Small steered wheel for a clockwork toy that rolls at 0.24 m/s on tile and wood.

- Diameter 14 mm: the height of its axis, 7 mm, is fixed by the fork.
- It turns freely on a fixed 2 mm steel pin, between two cheeks about 4.8 mm apart at the pin.
- Load: under 1 N in play, 43 N when a child leans on the toy.
- Drag must be low, since the spring has little to spare.
- No sharp edges.
- Quantity: 100,000 a year, one per toy.

Low drag comes from rubbing only close to the axis. The hub, 5 mm across, is 4.4 mm long and the rim only 4 mm wide, so if the wheel drifts sideways the hub meets the cheek and the rim stays clear. The bore is 2.2 mm, with 0.2 mm of play on the pin.

Under 43 N the bore's pressure is 43 / (2 × 4.4) = 4.9 MPa. ABS stands that for the moment a child leans, and in play the load is a small fraction of it.

A solid wheel 4 mm thick would sink and come out of round. So both sides are dished to a 1.6 mm web between hub and a 1.7 mm rim, which keeps the walls nearly even. The mould parts through the middle and both faces are drafted from there. The rim's edges are rounded to 0.8 mm.

CAD program (build123d, mm):

```python
"""Front wheel."""

import math
from build123d import *

DRAFT = 0.6
SLOPE = math.tan(math.radians(DRAFT))
PLAY = 0.2  # running clearance of moulded pieces
FRONT_D = 14
FRONT_W = 4
FRONT_HUB, FRONT_RIM, FRONT_WEB = 5, 1.7, 1.6
FORK_PIN = (2, 10)


def post(at, d, z0, z1, grow=-1):
    """An upright round of diameter d at z0, drafted toward z1: thinner (-1), thicker (1), twice as much (2) or not at all (0)."""
    plane = Plane(origin=(*at, z0), z_dir=(0, 0, z1 - z0))
    if not grow:
        return Solid.make_cylinder(d / 2, abs(z1 - z0), plane)
    return Solid.make_cone(d / 2, d / 2 + grow * SLOPE * abs(z1 - z0), abs(z1 - z0), plane)


with BuildPart() as wheel:
    add([post((0, 0), FRONT_D, 0, s * FRONT_W / 2) for s in (-1, 1)])
    fillet([f.outer_wire().edge() for f in wheel.faces().filter_by(Axis.Z)], 0.8)
    for s in (-1, 1):
        add(post((0, 0), FRONT_D - 2 * FRONT_RIM, s * FRONT_W / 2, s * FRONT_WEB / 2), mode=Mode.SUBTRACT)
        add(post((0, 0), FRONT_HUB, 0, s * (FRONT_W / 2 + 0.2)))
    Hole((FORK_PIN[0] + PLAY) / 2)

result = wheel.part
```
